Three drone battery packs, 3 kg together, are strapped on top of this plate, which stands above a circuit board. We need 100 a year. Datum: plate centre, x along its length.

- Support: ten spacers, 6 mm across and 4 mm high, over M3 threads at (±34, 0), (±34, ±54) and (±97.5, ±54) mm.
- Load: the packs press down with 100 N at full thrust.
- The packs lie on a non-slip pad, 2 mm or more thick, cut out round the heads of the plate's own screws, which stand 1.65 mm high and must not press into the packs.
- Straps 25 mm wide run along x, centred on y = ±31 mm. They pass under the plate and must not creep sideways.
- Screws with 5.7 mm heads in the board below, at (±15.25, ±15.25) and (±85.5, ±15.5) mm, must come out with the plate in place.
- A key 3 mm across passes beside the plate at (105.5, 16) and (-105.5, -16) mm.
- Battery leads are soldered to the board from y = 80 mm outward.
- Use is outdoors, in dry weather.

The sheet bends most at its ends, where the screws stand 108 mm apart. The strip outside the windows there, 21.5 mm wide, carries about 18 N, which makes 18 x 108 / 8 = 243 N mm. At 2 mm thick, and less the 4.2 mm hole, its section modulus is 17.3 x 2² / 6 = 11.5 mm³, so it sees 21 MPa, where glass-epoxy bears over 300 MPa. It sags about 1 mm, with 4 mm free below, so a thin flat sheet will do. I choose 2 mm glass-epoxy, drilled and routed; it does not conduct, which matters above a live board.

At 204 mm long the plate ends 3.5 mm short of the key's centre line. Its width of 122 mm takes in the outer screws with 7 mm to the edge and stays clear of the battery leads.

Four slots, 30 x 5 mm, take the 25 mm straps at x = ±34 mm. Where a strap goes round the plate's end, a notch 2.5 mm deep keeps it from creeping. Six windows, 25 x 29 mm, remove about a sixth of the sheet, and the screws stand clear of them. Eight 6 mm holes let the 5.7 mm screw heads below come out. Two further holes of 4.2 mm lie on the centre line near the ends.

The model, in CadQuery:

```python
"""Battery plate."""

import cadquery as cq

FACE_R = 130  # less CLAMP_L, plus CLAMP_SCREW_X, it gives the 85.5 mm of the outer access holes
PLATE_T = 2
M3_CLEAR = 3.2
STACK_PITCH = 30.5  # standard flight controller pattern, M3
PLATE_L, PLATE_W, PLATE_FILLET = 204, 122, 6
STRAP_NOTCH_L, STRAP_NOTCH_DEPTH, STRAP_NOTCH_FILLET = 27, 2.5, 2
WINDOW_L, WINDOW_W, WINDOW_FILLET, WINDOW_PITCH, WINDOW_Y = 25, 29, 2.5, 68, 33.5
STRAP_SLOT_L, STRAP_SLOT_W, STRAP_Y = 30, 5, 31
PLATE_SCREW_X, PLATE_SCREW_Y = 97.5, 54
ACCESS_HOLE, SPARE_HOLE, SPARE_HOLE_X = 6, 4.2, 96
CLAMP_L = 49
CLAMP_SCREW_X = 4.5
CLAMP_SCREW_Y = 15.5


def square(pitch, y=0):
    return [(i * pitch / 2, y + j * pitch / 2) for i in (-1, 1) for j in (-1, 1)]


CLAMP_SCREWS = [(x, y) for x in (-CLAMP_SCREW_X, CLAMP_SCREW_X - CLAMP_L) for y in (-CLAMP_SCREW_Y, CLAMP_SCREW_Y)]
PLATE_SCREWS = [(i * WINDOW_PITCH / 2, j * PLATE_SCREW_Y) for i in (-1, 1) for j in (-1, 0, 1)]
PLATE_SCREWS += [(i * PLATE_SCREW_X, j * PLATE_SCREW_Y) for i in (-1, 1) for j in (-1, 1)]
PLATE_HOLES = {
    M3_CLEAR: PLATE_SCREWS,
    SPARE_HOLE: [(-SPARE_HOLE_X, 0), (SPARE_HOLE_X, 0)],
    ACCESS_HOLE: square(STACK_PITCH) + [(i * (FACE_R + x), y) for i in (-1, 1) for x, y in CLAMP_SCREWS[2:]],
}

x, y, deep = PLATE_L / 2, STRAP_NOTCH_L / 2, STRAP_NOTCH_DEPTH
notch = [(x, STRAP_Y - y - deep), (x - deep, STRAP_Y - y), (x - deep, STRAP_Y + y - deep), (x, STRAP_Y + y)]
quarter = notch + [(x, PLATE_W / 2)]
right = [(u, -v) for u, v in reversed(quarter)] + quarter
plate = (
    cq.Workplane("XY")
    .polyline(right + [(-u, v) for u, v in reversed(right)])
    .close()
    .extrude(PLATE_T)
    .edges("|Z")
    .edges("not (>Y or <Y)")
    .fillet(STRAP_NOTCH_FILLET)
    .edges("|Z and (>Y or <Y)")
    .fillet(PLATE_FILLET)
)
windows = (
    cq.Workplane("XY")
    .rarray(WINDOW_PITCH, 2 * WINDOW_Y, 3, 2)
    .rect(WINDOW_L, WINDOW_W)
    .extrude(PLATE_T)
    .edges("|Z")
    .fillet(WINDOW_FILLET)
)
slots = (
    cq.Workplane("XY")
    .rarray(WINDOW_PITCH, 2 * STRAP_Y, 2, 2)
    .slot2D(STRAP_SLOT_L, STRAP_SLOT_W, 90)
    .extrude(PLATE_T)
)
plate = plate.cut(windows).cut(slots)
for d, places in PLATE_HOLES.items():
    plate = plate.cut(cq.Workplane("XY").pushPoints(places).circle(d / 2).extrude(PLATE_T))

result = plate
```
